Drives a toy car's belt from a small motor.

Datum: the flat face of the motor's can; distances run along the shaft.

- Shaft: plain steel, 2 mm diameter, 10 mm long from the datum, with a 0.2 mm chamfer at its end. A bearing boss, 6.2 mm across, fills the first 1.6 mm.
- Belt: square rubber ring, 1.3 mm thick, its middle at 7.85 mm from the datum and running at 5.5 mm diameter.
- Pupils push the pulley on by thumb. It must reach the belt's plane without measuring, and a low push spares the motor.
- Motor torque: at most 1.0 mN m, at up to 2,900 rpm. Belt pull: 0.49 N.
- Beyond the shaft's end there is free room for 8 mm.
- Dry, 5 to 40 °C.
- One per car, 50,000 a year.

The shaft's end is the only stop that a pupil can feel, so the bore uses it. It narrows in a cone from 2.1 to 1.5 mm, and the shaft's chamfer lands there, 2.15 mm beyond the groove's middle. That puts the belt in its plane.

Three ribs at 1.9 mm grip the shaft; the rest of the bore only guides. HDPE is softer than PP and keeps the push low, about 20 N by estimate.

The groove's floor is 4.2 mm across, which places the belt's middle at 5.5 mm and leaves about 1 mm of wall around the bore. The flanges are 6.5 mm across and the rim 3.8 mm wide. A 4 mm hub carries on past the shaft's end and holds the cone.

It is injection moulded. Two slides form the groove, and because the bore only narrows toward the tip, the core pin draws straight out.

The model, in CadQuery:

```python
"""Motor pulley. Its bore narrows in a cone, on which the chamfer of the shaft's end stops.

z = 0 is the groove's middle, 7.85 mm from the face of the motor's can, and +z points away from the can.
"""

from math import radians, tan
import cadquery as cq

DRAFT = 1
LEAD_IN = 0.3  # at the mouths of pressed bores
EDGE_R = 0.3
WALL_LEAN = 0.3  # the hub's side leans in by a third of this toward its tip
AXLE_CHAMFER = 0.2
GRIP_D = 1.9  # across the crests of the ribs, which are pressed on a plain 2 mm shaft
HUB_BORE = 2.1  # it guides the shaft, and only its ribs grip
RIBS, RIB_ANGLE, RIB_L, RIB_RAMP = 3, 25, 3.7, 0.6  # each rib spans 25 degrees, and its length includes the ramp
GROOVE_MOUTH = 2
GROOVE_FLOOR = 1.4
SMALL_D, SMALL_ROOT, SMALL_W = 6.5, 4.2, 3.8
SMALL_HUB_D, SMALL_HUB_L = 4, 5.4
SMALL_END_HOLE = 1.5  # narrower than the shaft, whose end stops behind it
BELT_Y = -14  # the groove's middle, from the middle of the can's length; the shaft points toward minus
MOTOR_L = 12.3
SHAFT_D, SHAFT_OUT = 2, 10
SMALL_STOP = MOTOR_L / 2 + SHAFT_OUT + BELT_Y  # from the motor pulley's groove to the shaft's end
SLOPE = tan(radians(DRAFT))


def make_grip_ribs(end):
    """Ribs in a hub's bore, for a shaft that comes from below. They ramp up out of its wall and run on to its upper end, so that the core pin draws freely."""
    crest, root, start = GRIP_D / 2, HUB_BORE - GRIP_D / 2, end - RIB_L
    rib = (
        cq.Workplane("XZ")
        .polyline([(root, start), (root, end), (crest, end), (crest, start + RIB_RAMP)])
        .close()
        .revolve(RIB_ANGLE, (0, 0, 0), (0, 1, 0))
    )
    return rib.newObject([
        rib.val().rotate((0, 0, 0), (0, 0, 1), RIB_ANGLE + i * 360 / RIBS) for i in range(RIBS)
    ])


def groove(outside, root):
    """The rim of a pulley from below to above its groove, whose middle is z = 0."""
    return [(outside / 2, -GROOVE_MOUTH / 2), (root / 2, -GROOVE_FLOOR / 2), (root / 2, GROOVE_FLOOR / 2), (outside / 2, GROOVE_MOUTH / 2)]


bore, hub, side, hole = HUB_BORE / 2, SMALL_HUB_D / 2, SMALL_W / 2, SMALL_END_HOLE / 2
end, rim = SMALL_HUB_L - side, SMALL_D / 2 - (side - GROOVE_MOUTH / 2) * SLOPE
apex = SMALL_STOP + SHAFT_D / 2 - AXLE_CHAMFER
ribs = make_grip_ribs(SMALL_STOP)
pulley = (
    cq.Workplane("XZ")
    .polyline([
        (bore + LEAD_IN, -side), (rim, -side), *groove(SMALL_D, SMALL_ROOT),
        (rim, side), (hub + WALL_LEAN / 3, side), (hub, end),
        (hole, end), (hole, apex - hole), (bore, apex - bore), (bore, LEAD_IN - side)])
    .close()
    .revolve(360, (0, 0, 0), (0, 1, 0))
    # the rim's outer edges, the hub's foot and the hub's tip
    .edges("%CIRCLE")
    .filter(lambda e: e.radius() > hub - 0.01 and abs(e.Center().z) > side - 0.01)
    .fillet(EDGE_R)
    .union(ribs)
)

result = pulley
```
